Inside an ankle actuator one shaft joins a motor's rotor to an 8 mm roller screw and hands the screw's thrust to two bearings. Heights are from the lower face of the bearing pair. The pair has a 10 mm bore and is 18 mm high. The rotor, bored 14 mm, lies from −31 to −7. The screw's plain end, 7.97 mm across, comes up from below to −16.5, and has a 3.2 mm cross hole at −24.5.

Above the bearings a lock disc with an 8 mm bore and a 2 mm key reaches to +21.5, and a nut 4 mm high clamps disc and bearings. A magnet 4 mm across and 2 high sits in the top end, and a magnetic sensor just above reads its angle. The screw pushes up with 6.2 kN, and may pull down with about 7 kN, by estimate, if the motor hits its stop. Lock torque is 1.2 N m. Make it for 200 units a year.

A magnetic shaft would draw off the field that the sensor reads, so this one is cold-drawn 316 stainless. Rotor seat, bearing seat and thread are turned in one chucking, which keeps the rotor centred in its air gap.

- **Push:** the screw stands on the floor of a 16 mm deep socket, at 6,200 / 38 = 163 MPa. The 14 mm hub then bears on the lower inner ring, whose bore has a 0.6 mm corner, at 6,200 / 42 = about 150 MPa.
- **Pull:** the screw is bonded in its socket. At 7 kN the bond sees 7,000 / (π x 8 x 15.5) = 18 MPa, which needs a test, so a 3 mm cross hole takes a pin as a safeguard.
- **Top:** an M8 x 0.75 end takes the nut. Its core carries the 7 kN pull at about 180 MPa. The keyway is 1.2 mm deep.
- **Magnet:** a 4.1 mm pocket, 2.5 mm deep, ends 1.5 mm above the nut's lower face, where the thread is loaded most.
- **Rotor:** a 17 mm flange at the foot locates it.

CAD program (CadQuery, mm):

```python
"""Rotor shaft. Z points up; the lower face of the bearing pair lies at z = 126.5."""

import cadquery as cq

EDGE = 0.4  # lead-in of bores and shaft ends
TIGHT = 0.02
STACK_Z = 95.5
HUB_D = 14
BEARING, BEARING_Z = (10, 30, 9), 126.5
BEARING_TOP = BEARING_Z + 2 * BEARING[2]
SCREW_D = 8
SCREW_TOP = 110
CROSS_PIN_Z = 102
SHAFT_FOOT = 94
SHAFT_TOP = 152
SHAFT_END_D = 8
SHAFT_OUT = [(8.5, SHAFT_FOOT), (8.5, STACK_Z), (HUB_D / 2 - 0.02, STACK_Z), (HUB_D / 2 - 0.02, BEARING_Z - 0.3), (HUB_D / 2 - 0.3, BEARING_Z), (BEARING[0] / 2, BEARING_Z),
             (BEARING[0] / 2, BEARING_TOP - 1), (BEARING[0] / 2 - EDGE, BEARING_TOP - 0.6), (SHAFT_END_D / 2, BEARING_TOP - 0.6), (SHAFT_END_D / 2, SHAFT_TOP - 0.5), (SHAFT_END_D / 2 - 0.5, SHAFT_TOP)]
SHAFT_MAGNET, MAGNET_POCKET = (4, 2), 2.5  # shaft and nut are non-magnetic, and the sensor sees about 60 mT
KEY, KEY_Z = (2, 2, 4), 146


shaft = (
    cq.Workplane("XZ")
    .polyline([(0, SHAFT_FOOT), *SHAFT_OUT, (0, SHAFT_TOP)])
    .close()
    .revolve(360, (0, 0, 0), (0, 1, 0))
)

# screw bore with its lead-in
shaft = shaft.faces("<Z").workplane().hole(SCREW_D, SCREW_TOP - SHAFT_FOOT)
shaft = shaft.faces("<Z").edges(cq.selectors.RadiusNthSelector(0)).chamfer(EDGE)

# magnet pocket
shaft = shaft.faces(">Z").workplane().hole(SHAFT_MAGNET[0] + 0.1, MAGNET_POCKET)

# cross pin
cross_pin = (
    cq.Workplane("XZ", origin=(0, 0, CROSS_PIN_Z))
    .circle((3 - TIGHT) / 2)
    .extrude(10, both=True)
)

# keyway
keyway = (
    cq.Workplane("YZ", origin=(SHAFT_END_D / 2 - 1.2, 0, KEY_Z))
    .slot2D(KEY[2], KEY[0], 90)
    .extrude(3)
)

result = shaft.cut(cross_pin).cut(keyway)
```
